- Hangs one corner of a spraying drone's tank from a landing leg.
- Datum: the point where the leg's axis crosses the top of the tank's level ledge.
- The leg is a carbon tube, 20 mm outside, leaning 20° from upright with its top toward the tank.
- An M5 bolt comes up through the ledge, 34 mm from the datum toward the tank, and reaches 6.8 mm above it.
- Tanks vary by about 1%, so the part must find its own height and angle on the leg before it is fixed for good.
- The full tank with batteries and pump weighs about 18 kg on four corners. A hard landing triples that, to 132 N here.
- The same part should serve all four corners.
- Pesticide spray and wash water. 2,000 a year.

A slanted socket on a level foot is awkward to machine from solid but easy to cast, and 2,000 a year justify a die. I use A380 and finish only the bore and holes.

The socket is 26 mm long and reamed to 20.1 mm, so it slides and turns on the leg until it suits the tank at hand. An M3 screw across the slit then pinches it. A 3.3 mm hole near the mouth guides the drill for a rivet, which fixes the position for good. In wash water carbon eats bare aluminium, so the casting is painted, and leg and rivet go in wet with insulating jointing compound.

The foot lies 20° off square to the socket, flat on the ledge. It is 7 mm thick and tapped M5 right through, which uses the bolt's full reach. About 20 mm of it stands free between socket and bolt. There 132 N makes 2.6 N m, or some 18 MPa across a section roughly 18 mm wide.

The slit and its lug face away from the foot, out of the tank's way. The rivet's side doesn't matter, so one casting fits every corner.

The model, in build123d:

```python
"""Tank clamp."""

import functools
import math
from build123d import *

DRAFT = 1.5
SOCKET_PLAY = 0.1  # on the diameter of a tube's socket; the pinch screw takes it up
SOCKET_CHAMFER = 0.6
RIVET_D = 3.2
RIVET_HOLE = 3.3
RIVET_EDGE = 6.5  # a socket's mouth to its rivet
LUG_HALF = 7
LEG_D = 20  # roll-wrapped carbon tube 20 x 18
SPLAY = 20
SKID_X = 316
FOAM_D = 46
LEG_SOCKET_L = 42
LEG_FLANGE = (38, 44, 5)
LEG_SCREWS = [(x, y) for x in (13, -13) for y in (17, -17)]
TANK_CLAMP_L = 26
TANK_FOOT_T = 7
LEDGE_Z = 350
TANK_BOLT_X = 163
SKID_Z = FOAM_D / 2
SLOPE = math.tan(math.radians(DRAFT))
CLEAR = {3: 3.4, 4: 4.5, 5: 5.5}
PITCH = {3: 0.5, 4: 0.7, 5: 0.8, 6: 1}


def leg_x(z):
    return SKID_X - (z - SKID_Z) * math.tan(math.radians(SPLAY))


def plain_hole(at, along, d, depth, **more):
    return dict(at=tuple(at), along=tuple(along), d=d, depth=depth, **more)


def tapped_hole(at, along, size, length, blind=False):
    return plain_hole(at, along, size - PITCH[size], length + (3 if blind else 4) * PITCH[size], tap=size, tap_depth=length + (0 if blind else 2 * PITCH[size]))


def pinch_holes(at, along, half):
    """A countersunk M3 screw across a slit lug: clear in the near half, tapped in the far one."""
    return [plain_hole(at, along, CLEAR[3], half - 0.5, countersink=7), dict(tapped_hole(at, along, 3, 2 * half), thread_from=half + 2)]


def rivet_hole(at, along, wall):
    return plain_hole(at, along, RIVET_HOLE, wall + 0.5)


def cutter(hole):
    """The room of one hole, with its point, thread and countersink."""
    r, depth = hole.get("ream", hole["d"]) / 2, hole["depth"]
    mouth = [(r, -1)]
    if "tap" in hole:
        mouth = [(hole["tap"] / 2, -1), (hole["tap"] / 2, hole["tap_depth"]), (r, hole["tap_depth"])]
    if "countersink" in hole:
        mouth = [(hole["countersink"] / 2 + 1, -1), (r, hole["countersink"] / 2 - r)]
    return Plane(hole["at"], z_dir=hole["along"]) * turned([(0, -1), *mouth, (r, depth), (0, depth + r / math.tan(math.radians(59)))])


def drill(holes):
    """Cuts the holes into the part in hand."""
    if holes:
        add([cutter(hole) for hole in holes], mode=Mode.SUBTRACT)


def drafted(plane, width, length, height, radius=0.0, draft=DRAFT):
    """A block that stands on the plane and tapers away from it."""
    with BuildPart() as block:
        with BuildSketch(plane):
            RectangleRounded(width, length, radius) if radius else Rectangle(width, length)
        extrude(amount=height, taper=draft)
    return block.part


def turned(points, axis=Axis.Z):
    """A body of revolution through (radius, station) points, about Z or X."""
    with BuildPart() as body:
        with BuildSketch(Plane.XZ):
            Polygon(*(points if axis == Axis.Z else [(s, r) for r, s in points]), align=None)
        revolve(axis=axis)
    return body.part


def level(x, y, z, down=False):
    return Plane((x, y, z), x_dir=(1, 0, 0), z_dir=(0, 0, -1 if down else 1))


LEG_BASE = Plane((0, 0, 0), x_dir=(math.cos(math.radians(SPLAY)), 0, math.sin(math.radians(SPLAY))), z_dir=(-math.sin(math.radians(SPLAY)), 0, math.cos(math.radians(SPLAY))))
LEG_LUG_X = -14.5
TANK_FOOT_X = leg_x(LEDGE_Z) - TANK_BOLT_X
LEG_FITTINGS = {"socket": (LEG_SOCKET_L, 0, LEG_FLANGE), "clamp": (TANK_CLAMP_L, TANK_FOOT_X / 2 + 3, (TANK_FOOT_X + 9, 18, TANK_FOOT_T))}  # length, middle and size of the foot


def leg_lug_face(length):
    return LUG_HALF + 1 - (length + 15 - 6) * SLOPE


@functools.cache
def leg_casting(kind):
    """A slit socket along z for a leg, on a foot that lies askew by the leg's splay."""
    length, middle, (foot_l, foot_w, foot_t) = LEG_FITTINGS[kind]
    with BuildPart() as casting:
        add(drafted(level(middle * LEG_BASE.x_dir.X - 1, 0, -15), foot_l * LEG_BASE.x_dir.X + 2, foot_w + 1, 45, 5))
        split(bisect_by=LEG_BASE.offset(foot_t), keep=Keep.BOTTOM)
        add(turned([(0, -15), (LEG_D / 2 + 2.6 + (length + 15) * SLOPE, -15), (LEG_D / 2 + 2.6, length), (0, length)]))
        add(drafted(level(LEG_LUG_X + 1, 0, -15), 15, 2 * LUG_HALF + 2, length + 14.5, 2))
        split(bisect_by=LEG_BASE)
        add(turned([(0, -15), (LEG_D / 2 - 0.4 - (length + 15) * 0.018, -15), (LEG_D / 2 - 0.4, length), (0, length)]), mode=Mode.SUBTRACT)
        add(drafted(level(-20, 0, length, down=True), 30, 3.6, length + 15, draft=1), mode=Mode.SUBTRACT)
    return casting.part


def leg_rivet(kind):
    wall = 2.6 + (RIVET_EDGE + RIVET_D) * SLOPE  # where the rim of its head meets the draft
    return rivet_hole((0, LEG_D / 2 + wall, LEG_FITTINGS[kind][0] - RIVET_EDGE), (0, -1, 0), wall)


def leg_holes(kind):
    length, _, (_, _, foot_t) = LEG_FITTINGS[kind]
    face, spots = leg_lug_face(length), (LEG_SCREWS if kind == "socket" else [(TANK_FOOT_X, 0)])
    return [
        plain_hole((0, 0, length), (0, 0, -1), LEG_D - 0.25, length + 6, ream=LEG_D + SOCKET_PLAY, countersink=LEG_D + SOCKET_PLAY + 2 * SOCKET_CHAMFER),
        *pinch_holes((LEG_LUG_X - 0.5, -face, length - 6), (0, 1, 0), face),
        leg_rivet(kind),
        *[tapped_hole(LEG_BASE.from_local_coords((x, y, 0)), LEG_BASE.z_dir, 3 if kind == "socket" else 5, foot_t) for x, y in spots],
    ]


kind = "clamp"

with BuildPart() as fitting:
    add(leg_casting(kind))
    drill(leg_holes(kind))

result = fitting.part
```
